Needed: the upright that joins the lower and upper levels of a mobile robot's chassis. Four stand at the corners of a 300 × 524 mm rectangle.

- Below: a 6 mm base plate with an 11 mm hole, its top face at height 0. Access from underneath.
- Above: a 1.5 mm sheet floor with its underside at height 182, then a 77.5 mm spacer tube of 25 mm outside diameter and a 6 mm top plate. All have 11 mm holes on the post's axis.
- The upper level must lift off from above without disturbing the lower joint.
- A 4 mm steel web is welded along the post's side, from height 84 to 150, and brings bending into it. The two rear posts also take a 4 mm gusset from the castor, welded on the opposite side from height 74 to 140.
- Load: up to 1,500 N downward with the payload in the worst corner.
- Room: 40 mm across.
- Yearly need: 800.

The post is a 182 mm length of 30 mm bright S235 bar, sawn, faced and tapped M10 at both ends. Bright bar needs no turning on its outside, and S235 takes the web's weld.

Compression hardly matters: 1,500 N on 707 mm² is 2 MPa. The diameter comes from the joints. It gives the 25 mm spacer a full seat, and leaves 10 mm of wall round each thread. The moment of web and gusset enters between the two tapped holes, where the bar is solid.

Separate threads let the upper level come off while the lower screw stays tight. Each is 20 mm deep. From above, an M10 × 100 screw passes 85 mm of plate, spacer and floor and engages 15 mm, so it cannot bottom. From below, an M10 × 20 engages 14 mm. The ends are faced because the four posts' lengths set how level the upper floor lies. A 0.5 mm chamfer clears the burr.

The part in FreeCAD (millimetres):

```python
"""Post."""

import math
import FreeCAD as App
import Part
from FreeCAD import Vector

PITCH = {3: 0.5, 4: 0.7, 5: 0.8, 6: 1, 8: 1.25, 10: 1.5}
LEAD_IN = 0.5
BASE_Z, BASE_T = 32, 6
SILL_Z = BASE_Z + BASE_T
TIER_Z = 220
POST_D = 30


def lathe(*corners):
    """Half section about z from corners (diameter, z) or (diameter, z, chamfer)."""
    spots, outline = [Vector(c[0] / 2, 0, c[1]) for c in corners], []
    for k, corner in enumerate(corners):
        if len(corner) == 2:
            outline.append(spots[k])
        else:
            outline += [spots[k] + (spots[j % len(spots)] - spots[k]).normalize() * corner[2] for j in (k - 1, k + 1)]
    return Part.Face(Part.makePolygon(outline + outline[:1]))


def tapped(d, z, depth):
    """Corners of a blind tapped hole in the end at z, from its point to its mouth; depth is negative from the top."""
    way, core = math.copysign(1, depth), round(d - PITCH[d] + 0.01, 1)
    floor = z + depth + way * 2.5 * PITCH[d]
    return [(0, floor + way * 0.3 * core), (core, floor), (core, z + depth), (d, z + depth), (d, z)]


high = TIER_Z - SILL_Z
section = lathe(*tapped(10, 0, 20), (POST_D, 0, LEAD_IN), (POST_D, high, LEAD_IN), *tapped(10, high, -20)[::-1])
post = section.revolve(Vector(0, 0, 0), Vector(0, 0, 1), 360)

result = post
Part.show(result)
```
